The lift-up window of a machine hood has a welded steel frame. You have the two cross members, top and bottom; they are identical.

Take the window's outer surface as datum. The uprights on either side are 30 mm deep and leave 930 mm between them. A 3 mm steel sheet that carries the pane lies 7 to 10 mm below the outer surface, and its edge is welded along your member. Between that edge and the bend in the outer skin there are 20 mm. Nothing may stand proud of the outer surface; inward you have 40 mm.

Sheet, pane and trim weigh 8 kg, shared by both members. Someone may also press on the middle of one with 100 N. It is welded all round, then painted. Forty a year.

The 20 mm strip sets the width, and depth has to give the stiffness. I use rectangular steel tube, 20 × 30 mm with a 2 mm wall, standing 30 mm deep like the uprights so that the corners weld flush.

Under 100 N at mid-span and half the pane's weight, the moment is about 28 N m. At the air hole near the middle the modulus is 1,200 mm³, which makes 23 MPa, and the 100 N bends the tube by 0.4 mm. A 20 × 5 mm flat in the same place would bend by 38 mm.

The tube is sawn square to 930 mm and butts against the uprights, which close both its ends. Air trapped in there would blow through the last weld, so the tube needs a 4 mm hole in its inner face, 20 mm from the middle. It is the only drilling. S235 suits both the welding and the paint.

The model, in CadQuery:

```python
"""Sash rail. The origin is the middle of the tube: the window's outer surface is at z = 15, the inner face with the air hole at z = -15."""

import cadquery as cq

SASH_TUBE = (20, 30, 2, 2.5)
SASH_W = 970


def tube(section, length):
    """Rectangular tube along x."""
    w, h, wall, radius = section
    outer = cq.Workplane("YZ").rect(w, h).extrude(length / 2, both=True).edges("|X").fillet(radius)
    inner = (
        cq.Workplane("YZ")
        .rect(w - 2 * wall, h - 2 * wall)
        .extrude(length / 2, both=True)
        .edges("|X")
        .fillet(radius - wall)
    )
    return outer.cut(inner)


def vent(section):
    """Lets the air out of a tube that is welded shut."""
    return cq.Workplane("XY", origin=(20, 0, -section[1] / 2)).circle(4 / 2).extrude(section[2])


result = tube(SASH_TUBE, SASH_W - 2 * SASH_TUBE[0]).cut(vent(SASH_TUBE))
```
